The left drive wheel of a robot vacuum hangs on a swinging gear case. You design the cover for its outer side. Origin: pivot axis at the motor's face; x to the wheel's axle, y up, z outward, mm.

The case's rim is at z = 16.8, with radius 14.6 round the pivot and 17.5 round the gears up to x = 54. It has posts for 2.2 mm screws at (-9.8, 0) and (66.5, ±15). Gear pins, 2 x 18, start at z = 1 at x = 18 and 36; their gears end at z = 11.0 and 15.2. The 5 mm axle at x = 54 needs its outer bush here (8 outside, 4 long, from z = 16.8), loaded with 14 N at rest and about 23 N when the robot backs at its rated torque. The wheel's rim begins at z = 21, its hub at 22.3.

The pivot's outer seat is an 8.3 hole in a wall at z = 22 to 24. A spring hook with a 4.6 eye pulls along +x with 9.6 N at (-2, 23.5), z = 12. At full drop that same point must press a switch at z = 3. The cover must also end the drop, at 24 degrees, against a rib of the wheel housing at z = 16.2 to 22.5, whose upright face is then 3.5 mm from that point. 300,000 a year.

One ABS moulding can close the case and carry pivot, bush, pins and spring. The plate is 2.5 mm thick and follows the case's outline.

An arm rises from it to the spring's point, with a gusset on one side. Its end is rounded to 3.5 mm about that point, and meets the housing's rib at full drop. There a peg runs inward to z = 0.5, so it takes the hook at z = 12 and still reaches the switch at z = 3. The hook pulls 4.8 mm from the peg's root: 9.6 x 4.8 = 46 N mm on a diameter of 4.6 is about 5 MPa.

The pivot stub is 7.9 mm across at its tip, beyond a shoulder that stops 0.4 mm short of the wall. The bush sits in a 7.92 mm seat with a lead-in, and its boss ends 0.3 mm before the wheel's hub. Inner bosses stop 0.15 mm short of each gear and keep it in its plane. The pin holes are blind, so the pins need no other fixing.

CAD program (CadQuery, mm):

```python
"""Left gear cover."""

import math
import cadquery as cq

THIN = 2
DRAFT, RIB_DRAFT = 1, 0.6
SMALL_CLEAR = 2.5
SMALL_BOSS = 4.6
PIN = 2
GRIP = 0.04
PINION_TEETH = 12
DRIVE_MODULE = 0.6
DRIVE_TEETH = 48
DRIVE_GEAR_L = 8.4
DRIVE_PITCH = DRIVE_MODULE * (PINION_TEETH + DRIVE_TEETH) / 2
ARM_L = 3 * DRIVE_PITCH
DRIVE_LEVELS = (2.6, 6.8, 11.2)
CASE_DEPTH = 16.8
CASE_COVER = 2.5
CASE_R = 17.5
CASE_NOSE_R = 14.6
CASE_SCREWS = [(-9.8, 0), (ARM_L + 12.5, 15), (ARM_L + 12.5, -15)]
MOTOR_Y = 88
TRUNNION_R = 4
BUSH_D = 8
BUSH_L = 4
PIN_SEAT = 1
GEAR_PIN_L = 18
LUG = (-2, 23.5)
LUG_R = 3.5
SPRING_PEG = 4.4
HOOD_Y = (85.4, 112, 129.5)


def lean(height, angle=DRAFT):
    return abs(height) * math.tan(math.radians(angle))


def polar(r, angle):
    return r * math.cos(math.radians(angle)), r * math.sin(math.radians(angle))


def posts(points, d, root, tip, draft=RIB_DRAFT):
    """Round posts that are d across at their tips."""
    base, axis = cq.Vector(0, 0, root), cq.Vector(0, 0, tip - root)
    if draft:
        post = cq.Solid.makeCone(d / 2 + lean(tip - root, draft), d / 2, abs(tip - root), base, axis)
    else:
        post = cq.Solid.makeCylinder(d / 2, abs(tip - root), base, axis)
    return cq.Workplane("XY").pushPoints(points).eachpoint(lambda loc: post.moved(loc))


def case_plan(plane, nose, r, pitch):
    """Outline of a three-stage gear case, from the motor's axis along +x."""
    turn = math.degrees(math.acos((nose - r) / pitch))
    (x0, y0), (x1, y1), (x2, y2) = polar(nose, turn), polar(r, turn), polar(r, (turn + 90) / 2)
    return (
        plane.moveTo(x0, y0)
        .threePointArc((-nose, 0), (x0, -y0))
        .lineTo(pitch + x1, -y1)
        .threePointArc((pitch + x2, -y2), (pitch, -r))
        .lineTo(3 * pitch, -r)
        .threePointArc((3 * pitch + r, 0), (3 * pitch, r))
        .lineTo(pitch, r)
        .threePointArc((pitch + x2, y2), (pitch + x1, y1))
        .close()
    )


DRIVE_PINS = [(DRIVE_PITCH, 0), (2 * DRIVE_PITCH, 0)]

face, (x, y) = CASE_DEPTH + CASE_COVER, LUG
base = cq.Workplane("XY", origin=(0, 0, CASE_DEPTH))

# plate with its screw ears and lug
part = case_plan(base, CASE_NOSE_R, CASE_R, DRIVE_PITCH).extrude(CASE_COVER)
ears = base.pushPoints(CASE_SCREWS[1:]).circle((SMALL_BOSS + 1) / 2).extrude(CASE_COVER)
lug = (
    base.center(x, (y + LUG_R) / 2)
    .rect(2 * LUG_R, y + LUG_R)
    .extrude(CASE_COVER)
    .edges("|Z")
    .fillet(LUG_R - 0.05)
)
web = (
    base.polyline([(x - 11, y * 0.4), (x - LUG_R, y), (x, y), (x, y * 0.4)])
    .close()
    .extrude(CASE_COVER)
)
part = part.union(ears).union(lug).union(web)

part = part.union(posts([(x, y)], SPRING_PEG - 0.15, CASE_DEPTH, 0.5))  # takes the spring, and works the drop switch
for pin, level in zip(DRIVE_PINS, DRIVE_LEVELS):
    part = part.union(posts([pin], 5, CASE_DEPTH, level + DRIVE_GEAR_L + 0.15))

# trunnion
shoulder = HOOD_Y[1] - THIN - MOTOR_Y - 0.4
part = (
    part.union(posts([(0, 0)], 2 * TRUNNION_R + 3, face, shoulder))
    .union(posts([(0, 0)], 2 * TRUNNION_R - 0.1, shoulder, shoulder + 3, DRAFT))
    .cut(posts([(0, 0)], 4.4, CASE_DEPTH, shoulder + 1.2, DRAFT))
)

# A seat with a lead-in; the bush is shut in between its floor and the axle's collar or gear.
arm = [(ARM_L, 0)]
part = (
    part.union(posts(arm, BUSH_D + 3.6, face, CASE_DEPTH + BUSH_L + 1.2))
    .cut(posts(arm, BUSH_D - 2 * GRIP, CASE_DEPTH, CASE_DEPTH + BUSH_L, 0))
    .cut(posts(arm, BUSH_D - 2 * GRIP, CASE_DEPTH, CASE_DEPTH + 1.2, 10))
    .cut(posts(arm, 6.5, CASE_DEPTH + 2, CASE_DEPTH + BUSH_L + 2, 3))
)

part = part.union(posts(DRIVE_PINS, 5, face, face + 1))
part = part.cut(posts(DRIVE_PINS, PIN + 0.05, DRIVE_LEVELS[0], PIN_SEAT + GEAR_PIN_L + 0.2, 0))  # blind, as in the case: the pins are shut in
part = part.cut(posts(CASE_SCREWS, SMALL_CLEAR, CASE_DEPTH, face, 0))

result = part
```
